Coils of 0.24 mm wire turn round the ends of a motor's twelve teeth, and this part keeps them off the iron and in place at both ends of the stack, 20,000 a year. From the stack's end face and axis: teeth 5.5 mm wide stand every 30 degrees from 15 degrees, between radii of 21 and 29.5 mm, with shoes that reach in to 19.5 mm; slot liners stand 2 mm proud; coils fill radii from 22.2 to 29.2 mm and build up to 4 mm deep; wedges slide into the slots' mouths, inside the coils, after winding; 3 mm holes for locating lie at 33.5 mm above and below. At one end it also holds twelve 0.8 mm terminal pins at a radius of 20.9 mm, one a tooth, and a ring-shaped circuit board 9.5 mm up, located by 2 mm holes at 32.2 mm radius at 90, 210 and 300 degrees. Seen from the board, these angles run anticlockwise and 90 degrees is straight down. A 38 mm rotor must pass through.

One moulding in PBT with 30% glass serves both ends; the features for pins and board simply stay empty at one of them, which saves a mould. It parts at the face on the stack.

Each tooth gets a saddle 3 mm high: 2 mm to stand level with the liners' ends beside it and 1 mm more for a rounded corner under the wire. The coils are held between an inner guard on each tooth and an outer ring 7.5 mm high, both 1 mm thick. The ring is higher than the 7 mm that saddle and coil reach.

A post on each guard has a hole 0.76 mm wide and 4 mm deep, in which a 0.8 mm pin holds by its press fit. Its inner face is at 19.7 mm, clear of the rotor. Three stands with pegs carry the board, and their unequal spacing lets it on one way only. Two tapered pegs enter the stack's holes. Two like pegs would also let the part on half a turn round, which would turn the board upside down in the motor. So the upper peg is made for a 2 mm hole, and the stack's designer is asked to punch the upper hole 2 mm wide instead of 3. The lower peg is 2.6 mm wide at its tip and can't enter that hole, so the part goes on one way only, at both ends with the stand at 90 degrees at the bottom. As long as both holes are 3 mm wide, it still goes on half a turn round too, and the fixture that sets it on the stack must take it by its stands, with that one at the bottom.

CAD program (build123d, mm):

```python
"""End insulator. A saddle on each tooth, between an inner guard and the outer ring. The liners' ends stand inside all three. The post on each guard holds
a terminal pin, and keeps the turns off the wedges' way. At the end without the board, posts and stands stay empty."""

import math
from build123d import *

SLOTS = 12
HALF_PITCH = 180 / SLOTS
TOOTH_W = 5.5
SHOE_R = 21  # back of the tooth's shoe
YOKE_R = 29.5  # floor of the slot
LINER_PROUD = 2  # past each end of the stack: creepage from wire to iron
COIL_CORNER = 1
SADDLE_T = LINER_PROUD + COIL_CORNER
GUARD_T = 1  # walls of the end insulators
GUARD_H = 7.5
GUARD_PLAY = 0.05
COIL_SPAN = (22.2, 29.2)  # along the tooth, from behind the wedges
PIN = (0.8, 10)  # one terminal pin a tooth
PIN_R = 20.9
PIN_PRESS = 0.04
PIN_POST = (19.7, 6, 4)  # inner face, height, depth of its hole
STAND_CIRCLE = 64.4  # three stands carry the connection board
STAND_ANGLES = (90, 210, 300)  # unequal, so that it goes on one way only
STAND = (3, 9.5)  # width, height
STAND_PEG = (1.9, 3.3)  # enters the board before the pins do
PEG_CIRCLE = 67
PEG_HOLES = {90: 3, 270: 2}  # diameter by angle: unequal, so that the part goes on the stack one way only


def tan(degrees):
    return math.tan(math.radians(degrees))


def polar(radius, degrees):
    return radius * math.cos(math.radians(degrees)), radius * math.sin(math.radians(degrees))


def on_circle(diameter, angles):
    return [polar(diameter / 2, a) for a in angles]


def half_section(points, plane=Plane.XY):
    """A closed outline, to revolve or extrude. A point is (radius or side, height), or the same with a corner radius."""
    with BuildSketch() as section:
        with BuildLine():
            Polyline([p[:2] for p in points], close=True)
        make_face()
        for p in points:
            if len(p) > 2:
                fillet(section.vertices().sort_by_distance((*p[:2], 0))[0], p[2])
    return plane * section.sketch


def hole_tool(points):
    with BuildPart() as tool:
        revolve(half_section(points, Plane.XZ), Axis.Z)
    return tool.part


def rib(start, end, width):
    """The footprint of a rib or boss with round ends."""
    with BuildSketch() as footprint:
        middle = ((start[0] + end[0]) / 2, (start[1] + end[1]) / 2)
        SlotCenterPoint(middle, end, width)
    return footprint.sketch


def strip(span, low, high):
    with BuildSketch() as footprint:
        with Locations((span[0], low)):
            Rectangle(span[1] - span[0], high - low, align=Align.MIN)
    return footprint.sketch


STAND_PLACES = on_circle(STAND_CIRCLE, STAND_ANGLES)

inner, outer, half = SHOE_R - GUARD_PLAY, YOKE_R + GUARD_PLAY, TOOTH_W / 2 - GUARD_PLAY
post_face, post_h, hole_depth = PIN_POST
peg_r, peg_h = STAND_PEG[0] / 2, STAND_PEG[1]
with BuildPart() as insulator:
    with BuildSketch():
        RegularPolygon(outer + GUARD_T, SLOTS, major_radius=False)
    extrude(amount=GUARD_H, taper=0.5)
    for angle, at in zip(STAND_ANGLES, STAND_PLACES):
        extrude(rib(polar(outer, angle), at, STAND[0]), amount=STAND[1], taper=0.5)
    with Locations((0, 0, STAND[1])), Locations(*STAND_PLACES):
        add(hole_tool([(0, 0), (peg_r, 0), (peg_r - 0.03, peg_h - 1), (peg_r / 2, peg_h), (0, peg_h)]))
    with BuildSketch(Plane.XY.offset(STAND[1])):
        RegularPolygon(outer + STAND[1] * tan(0.5), SLOTS, major_radius=False)
    extrude(amount=-STAND[1], taper=0.5, mode=Mode.SUBTRACT)
    with BuildPart(mode=Mode.PRIVATE) as tooth:
        saddle = [(-half, 0), (half, 0), (half, SADDLE_T, COIL_CORNER), (-half, SADDLE_T, COIL_CORNER)]
        extrude(half_section(saddle, Plane.YZ.offset(inner - 0.5)), amount=outer - inner + 1, dir=(1, 0, 0))
        extrude(strip((inner - GUARD_T, inner), -4.2, 4.2), amount=post_h, taper=0.5)
        extrude(strip((post_face, COIL_SPAN[0]), -half + COIL_CORNER, half - COIL_CORNER), amount=post_h, taper=0.5)
        with Locations((PIN_R, 0, post_h)):
            Hole((PIN[0] - PIN_PRESS) / 2, hole_depth)
    with PolarLocations(0, SLOTS, HALF_PITCH):
        add(tooth.part)
    for angle, hole in PEG_HOLES.items():
        with BuildSketch():
            add(rib(polar(outer, angle), polar(PEG_CIRCLE / 2, angle), 5))
            RegularPolygon(outer + 0.5, SLOTS, major_radius=False, mode=Mode.SUBTRACT)
        extrude(amount=1.2)
        with Locations(polar(PEG_CIRCLE / 2, angle)):
            Cone(hole / 2 - 0.2, hole / 2 - 0.08, 2.5, align=(Align.CENTER, Align.CENTER, Align.MAX))

result = insulator.part
```
